In a robot's forearm, a small motor drives a belt. It needs a mount that lets a fitter tension the belt by 2 mm each way and then lock it.

Take the motor's axis as the origin, with the driven pulley 181.5 mm away toward −x. The mount lies on a flat seat with M5 threads at x ±25, y ±42. The seat has a window for the motor, x −38 to +54 and y ±36. The pocket's walls are at y ±52.

The motor hangs through the window. It has a 60 mm square flange, 7 mm thick, a 50 mm pilot, and four holes for M5 × 12 screws on a 70 mm circle at 45°, screwed from the motor's side. Its pulley's hub begins 6.3 mm above the seat.

The motor weighs 1.4 kg and the belt pulls with about 60 N. A closed cover keeps paint out. 400 a year.

With 6.3 mm under the pulley, a flat plate is the natural mount. Mild steel 5 mm thick leaves 1.3 mm of air. It also gives the M5 motor screws a full 5 mm of thread, just what a 12 mm screw has left after the 7 mm flange. Aluminium of that thickness would hold these threads less well.

The outline and slots are cut by laser. The pilot bore, 50.1 mm, and the four threads are finished on a mill, because they set the pulley's place.

Four slots, 5.5 mm wide, allow 2.5 mm of travel each way along the belt. They sit over the seat's threads, outside the motor's flange, so the fitter reaches their screws from the belt's side.

The plate measures 104 by 100 mm and is longer on the side away from the driven pulley. It rests on the window's rim all round at both ends of its travel, and clears the pocket's walls by 2 mm. Zinc protects it.

CAD program (CadQuery, mm):

```python
"""J5 motor slide."""

import cadquery as cq

CLEAR = {3: 3.4, 4: 4.5, 5: 5.5, 6: 6.6, 8: 9, 10: 11, 12: 13, 16: 18}
WRIST_SERVO = {"pilot": 50, "pcd": 70, "screw": 5}  # J4 and J5, 200 W
SLIDE_T = 5  # plates that carry the belt motors
SLIDE_GRID = (50, 84)
TRAVEL = 2.5  # each way along the slots

x0, x1, y0, y1, r = -46, 58, -50, 50, 8

plate = (
    cq.Workplane("XY")
    .center((x0 + x1) / 2, (y0 + y1) / 2)
    .rect(x1 - x0, y1 - y0)
    .extrude(SLIDE_T)
    .edges("|Z")
    .fillet(r)
)

# slots
plate = (
    plate.faces(">Z")
    .workplane(origin=(0, 0, SLIDE_T))
    .rarray(*SLIDE_GRID, 2, 2)
    .slot2D(2 * TRAVEL + CLEAR[5], CLEAR[5])
    .cutThruAll()
)

# motor screws
plate = (
    plate.faces(">Z")
    .workplane(origin=(0, 0, SLIDE_T))
    .polarArray(WRIST_SERVO["pcd"] / 2, 45, 360, 4)
    .hole(WRIST_SERVO["screw"])
)

# motor pilot
plate = (
    plate.faces(">Z")
    .workplane(origin=(0, 0, SLIDE_T))
    .hole(WRIST_SERVO["pilot"] + 0.1)
)

result = plate
```
